This link joins the left hip drive of an exoskeleton to the pelvis. Origin: hip axis, at the output bearing's inner side; X backward, Y up, Z outward, in mm.

- Drive housing: 88 across, face at Z -1, eight M4 on a 76 circle from 27.5°, 6 mm stop pin at radius 38, 50°. The link must centre in its 65 bore and clamp the bearing ring at Z 0. A shim behind that ring, chosen at assembly, makes it stand 0.03 proud of Z 0 until the screws draw it in.
- Shaft seal: 58 outside, 4 wide.
- Thigh link: swings from Z -7 inward.
- Hip block: on a face at Z 6; M5 at X 63 and 97, Y 92.5 and 107.5; 5 mm pins at Y 100 between them.
- Waist wing: on Z -6; M5 at (33, 94), (33, 124).
- Cover: 2.9 mm screws from inside at (92, 34), (36, 78); M5 at (46, 103).
- Cable clips: M3 at (104, 46), (79.4, 18.7).

Loads: 84 N m about the axis, 92 N m of tilt. 50 a year.

Housing and thigh link leave 6 mm between them at the joint, so the eye is 5 mm thick and runs 1 mm clear. Its M4 screws are countersunk for the same reason. A raised ring, 64.97 mm across and 1 mm high, centres the housing and presses on the bearing's outer ring; inside it is the seal's 58 mm bore.

Away from the eye the link grows to 12 mm. That stiffens the arm, gives the M5 screws deep threads, and lets the cover screws' heads sink 7 mm.

The two pins stand 34 mm apart, so 84 N m puts 2.5 kN on each, or 126 MPa of shear. They carry the torque, and the screws hold the block down.

I mill it from 7075-T6 plate in two set-ups. Four pockets with 7 mm corners leave a 1.5 mm floor between the screw lands, which saves mass but keeps a closed skin. It is then tumbled and anodised.

CAD program (build123d, mm):

```python
"""Left hip link."""

import cmath
from collections import namedtuple
from math import cos, radians, sin, tan
from build123d import *

HIP_RANGE = (-20, 100)
FIT = 0.03
CLEAR = {2: 2.4, 3: 3.4, 4: 4.5, 5: 5.5, 6: 6.6}
HOUSING_D = 88
EYE_LOW, EYE_TOP, LINK_TOP = -6, -1, 6  # the fixed link
ROLLER_D = 65
SEAL_D = 58
EYE_BOLTS = (76, 8, 22.5)
STOP_R = 38
STOP_D = 6
STOP_L = 20
HIP_CLOCK = 90 - sum(HIP_RANGE) / 2
FLOOR = 1.5
POCKET_R = 7
HIP_IN_CLIP, HIP_OUT_CLIP = (104, 56, 180), (72, 12, -48)
CLIP_TAB = 10
HIP_SLANT = 42
HIP_LINK_HEAD = [(113, 43, 25), (105, 136, 10), (24, 136, 12), (24, 81, 25)]
HIP_DOT, HIP_BOSSES = (46, 103), [(92, 34), (36, 78)]
PELVIS_Z = 100
BLOCK_DOWELS = [(63, 0), (97, 0)]
BLOCK_SCREWS = [(x, y) for x, _ in BLOCK_DOWELS for y in (-7.5, 7.5)]
WING_SCREWS = [(33, 94), (33, 124)]
DOWELS = {"Stop pin": (STOP_D, STOP_L), "Cup dowel": (3, 10), "Frame dowel": (5, 16)}
Leg = namedtuple("Leg", "start heading length bend")  # a straight or an arc; points are complex numbers, bend is 1 / radius


def track(corners, closed=False):
    """Straights and arcs through corners (x, y, radius)."""
    points, arcs = [complex(x, y) for x, y, _ in corners], []
    for i, (p, (_, _, r)) in enumerate(zip(points, corners)):
        if not r:
            arcs.append((p, p, None))
            continue
        come, go = p - points[i - 1], points[(i + 1) % len(points)] - p
        come, go = come / abs(come), go / abs(go)
        turn = cmath.phase(go / come)
        reach = r * tan(abs(turn) / 2)
        arcs.append((p - come * reach, p + go * reach, Leg(p - come * reach, come, r * abs(turn), turn / abs(turn) / r)))
    legs = []
    for i, (_, end, arc) in enumerate(arcs):
        legs += [arc] if arc else []
        run = arcs[(i + 1) % len(arcs)][0] - end
        if abs(run) > 1e-6 and (closed or i + 1 < len(arcs)):
            legs.append(Leg(end, run / abs(run), abs(run), 0))
    return legs


def on_leg(leg, s, offset=0):
    """The point s along a leg and offset to its left, and the heading there."""
    turn = cmath.exp(1j * leg.bend * s)
    run = (turn - 1) / (1j * leg.bend) if leg.bend else s
    return leg.start + leg.heading * (run + 1j * offset * turn), leg.heading * turn


def leg_edge(leg, offset=0):
    a, m, b = ((p.real, p.imag) for p, _ in (on_leg(leg, f * leg.length, offset) for f in (0, 0.5, 1)))
    return Edge.make_three_point_arc(a, m, b) if leg.bend else Edge.make_line(a, b)


def outline(corners, inset=0):
    """The face inside corners (x, y, radius), drawn in by inset."""
    points = [complex(x, y) for x, y, _ in corners]
    if sum((a.conjugate() * b).imag for a, b in zip(points, points[1:] + points[:1])) < 0:
        return outline(corners[::-1], inset)
    moved = []
    for i, (p, (_, _, r)) in enumerate(zip(points, corners)):
        come, go = p - points[i - 1], points[(i + 1) % len(points)] - p
        turn = cmath.phase(go / come)
        p += inset * come / abs(come) * (1j - tan(turn / 2))
        moved.append((p.real, p.imag, r and max(r - inset * turn / abs(turn), 0)))
    return Face(Wire([leg_edge(leg) for leg in track(moved, closed=True)]))


def frame(x0, x1, y0, y1, r=0):
    return [(x0, y0, r), (x1, y0, r), (x1, y1, r), (x0, y1, r)]


def oblong(x0, x1, y0, y1, r=0):
    return outline(frame(x0, x1, y0, y1, r))


def disc(d, x=0, y=0):
    return Face(Wire.make_circle(d / 2, Plane((x, y, 0))))


def polar(r, angle):
    return r * cos(radians(angle)), r * sin(radians(angle))


def bolt_circle(d, count, first):
    return [polar(d / 2, first + 360 * k / count) for k in range(count)]


def slab(face, low, high, mode=Mode.ADD, plane=Plane.XY):
    extrude(plane.offset(low) * face, amount=high - low, dir=plane.z_dir, mode=mode)


def cut(face, low, high, plane=Plane.XY):
    slab(face, low, high, Mode.SUBTRACT, plane)


def posts(points, d, low, high, plane=Plane.XY, mode=Mode.ADD):
    extrude([plane.offset(low) * disc(d, *p) for p in points], amount=high - low, dir=plane.z_dir, mode=mode)


def holes(points, d, low, high, plane=Plane.XY):
    posts(points, d, low, high, plane, Mode.SUBTRACT)


def countersinks(points, d, face):
    """For ISO 10642 screws that go in from below."""
    with Locations(*(Location((x, y, face), (180, 0, 0)) for x, y in points)):
        CounterSinkHole(CLEAR[d] / 2, 1.12 * d, counter_sink_angle=90)


def clip_screw(clip):
    x, y, way = clip
    dx, dy = polar(CLIP_TAB, way + 90)
    return x + dx, y + dy


def slanted(along, across, r=0):
    """A corner given along and across the hip link's slant."""
    p = complex(along, across) * cmath.exp(1j * radians(HIP_SLANT))
    return p.real, p.imag, r


def drive_eye(stops, clock=0):
    """The seat of a drive: a spigot that centres the housing and clamps its bearing, the seal's bore, screws and stop pin."""
    cut(disc(HOUSING_D + 0.6), EYE_TOP, LINK_TOP)
    slab(disc(ROLLER_D - FIT), EYE_TOP, 0)
    cut(disc(SEAL_D), EYE_LOW, 0)
    countersinks(bolt_circle(*EYE_BOLTS[:2], EYE_BOLTS[2] + clock), 4, EYE_LOW)
    holes(stops, STOP_D, EYE_LOW, EYE_TOP)


def cover_screw_holes(points, low, top):
    holes(points, CLEAR[3], low, top)
    holes(points, 6.5, low, top - 5)


r = HOUSING_D / 2
with BuildPart() as link:
    slab(outline([slanted(-r, r, r), slanted(-r, -r, r), slanted(r, -r), *HIP_LINK_HEAD, slanted(r, r)]), EYE_LOW, LINK_TOP)
    cut(outline([slanted(*c) for c in frame(-60, 26, -60, 60)]), EYE_TOP, LINK_TOP)
    drive_eye([polar(STOP_R, HIP_CLOCK)], HIP_CLOCK)
    cut(oblong(44, 98, 116, 131, POCKET_R), EYE_LOW + FLOOR, LINK_TOP)
    cut(outline([(46, 32, 7), (80, 32, 7), (96, 84, 7), (46, 84, 7)]), EYE_LOW + FLOOR, LINK_TOP)
    cut(oblong(70, 90, 88, 112, POCKET_R), EYE_LOW + FLOOR, LINK_TOP)
    cut(oblong(19, 40, 47, 66, POCKET_R), EYE_LOW + FLOOR, LINK_TOP)
    holes([(x, PELVIS_Z + y) for x, y in BLOCK_SCREWS] + WING_SCREWS + [HIP_DOT], 5, EYE_LOW, LINK_TOP)
    holes([(x, PELVIS_Z + y) for x, y in BLOCK_DOWELS], DOWELS["Frame dowel"][0], EYE_LOW, LINK_TOP)
    holes([clip_screw(HIP_IN_CLIP), clip_screw(HIP_OUT_CLIP)], 3, EYE_LOW, LINK_TOP)
    cover_screw_holes(HIP_BOSSES, EYE_LOW, LINK_TOP)

result = link.part
```
